A compression spring in a switch drive needs a fixed abutment between two parallel steel frame plates. Datum: the middle of the gap between them.
- The plates are 34 apart and 2 thick. Slots may be cut in them, but nothing may stand out beyond their outer faces, because one lies flat on a moulded floor.
- The spring is 12 across, of 1.4 wire. Its axis is parallel to the plates and 10.9 from the datum, towards the front plate.
- An 8 mm rod inside the spring slides 5.7 through the abutment and must be guided by it.
- Spring force: 49 to 69 N, always the same way.
- The abutment must go in before the front plate does.
- 6,000 a year, two in each drive.

The force is small and steady, so a flat plate across the gap is enough. It is pierced and blanked in one stroke from 2 mm DC01, then zinc plated.

The body is 20 x 33.8, 0.2 short of the gap. A tenon 10 wide and 1.7 long at each end stands in a slot in the frame plate and ends at least 0.3 below its outer face, 37.2 overall. The frame holds the seat once the front plate is on, without screws.

Both lengths leave room for tolerance. In plates that measure 1.9, as 2 mm sheet may, tenons 2 long would stand out by 0.1; these stay 0.2 inside. A body of 34 that came out 0.1 too long would hold the plates apart; this one still has 0.1 to spare.

The hole is 8.2 for the 8 mm rod and sits 10.9 off the middle. The spring's wire starts 4.6 from the axis, so it bears wholly on the plate.

As a beam between the frame plates, the seat takes 69 x 6.1 x 27.9 / 34 = 345 N mm. The section beside the hole, 11.8 x 2, sees 44 MPa.

CAD program (OpenSCAD, mm):

```openscad
// Spring seat. Y = 0 is the middle of the gap; the front plate lies toward -Y.

$fn = 96;

FLOOR = 8;
FRAME_T = 2;
FRAME_GAP = 34;
FRAME_IN = FLOOR + FRAME_T;
STAR_LEVEL = 35.4;
STAR_T = 5;
PUSHER_LEVEL = STAR_LEVEL + STAR_T / 2;
PUSHER_ROD = 8;
SPRING_SEAT_W = 20;
TENON = 10;
SPRING_SEAT_L = FRAME_GAP - 0.2;  // never holds the plates apart
TENON_L = FRAME_T - 0.3;  // stays inside the plate's outer face, in thin sheet too
COIL_LEVEL = FRAME_IN + FRAME_GAP / 2;

module rounded_rect(w, h, r) {
    offset(r) square([w - 2 * r, h - 2 * r], center = true);
}

linear_extrude(FRAME_T)
    difference() {
        union() {
            square([SPRING_SEAT_W, SPRING_SEAT_L], center = true);
            rounded_rect(TENON, SPRING_SEAT_L + 2 * TENON_L, r = 0.5);
        }
        translate([0, COIL_LEVEL - PUSHER_LEVEL])
            circle(d = PUSHER_ROD + 0.2);
    }
```
